Needed: the flat rim of a buoy's round lid. A 4 mm domed aluminium cover is joined for good to its top; the dome's brim has an outside diameter of 724 mm. The rim closes an instrument cylinder whose electronics must stay dry for two years.

It lands on a flange 880 mm across. All diameters share one axis:
- a raised step on the flange, 656 mm across and 2 mm high, stands inside the lid's bore;
- an O-ring with 10 mm cord lies in the flange on a 720 mm mean diameter and needs a flat face above it;
- 16 M10 studs stand 37 mm high on an 800 mm circle, the first at 11.25 degrees, and centre the lid.

Inside pressure reaches 0.1 bar. The lid is lifted off by hand, so weight counts. Sea air; 30 a year.

A flat face over the O-ring matters most here, and welding the dome on would spoil it. So the ring is cut by laser from 12 mm plate, welded to the dome, and only then milled down to 10 mm on the seal side. The stud holes are drilled after that. The material is 5052 aluminium, which suits the dome, the weld and the sea air.

The outside matches the flange at 880 mm. The 660 mm bore clears the 656 mm step by 2 mm all round. The 16 holes are 11 mm for M10 studs, so the lid goes on without jamming. The studs enter them well before the ring reaches the step, and centre the lid within 0.5 mm.

At 0.1 bar the air lifts the lid with 0.01 × π/4 × 720² = 4.1 kN, or about 250 N a stud. The studs stand 156 mm apart and 40 mm outside the seal. At 10 mm thick the ring weighs about 7 kg, before the dome.

The model, in CadQuery:

```python
"""Lid ring."""

import cadquery as cq

PLATE = 10
COLLAR_D = 880
LID_BOLT_R = 400
LID_BOLTS = 16
LID_BORE = 660
CLEAR = {4: 4.5, 6: 6.6, 8: 9, 10: 11, 12: 13.5, 16: 17.5, 20: 21}  # clearance holes, ISO 273: medium, and fine for M20

outside = COLLAR_D
inside = LID_BORE
thickness = PLATE
hole_d = CLEAR[10]

result = (
    cq.Workplane("XY")
    .circle(outside / 2)
    .circle(inside / 2)
    .polarArray(LID_BOLT_R, 0.5 * 360 / LID_BOLTS, 360, LID_BOLTS)
    .circle(hole_d / 2)
    .extrude(thickness)
)
```
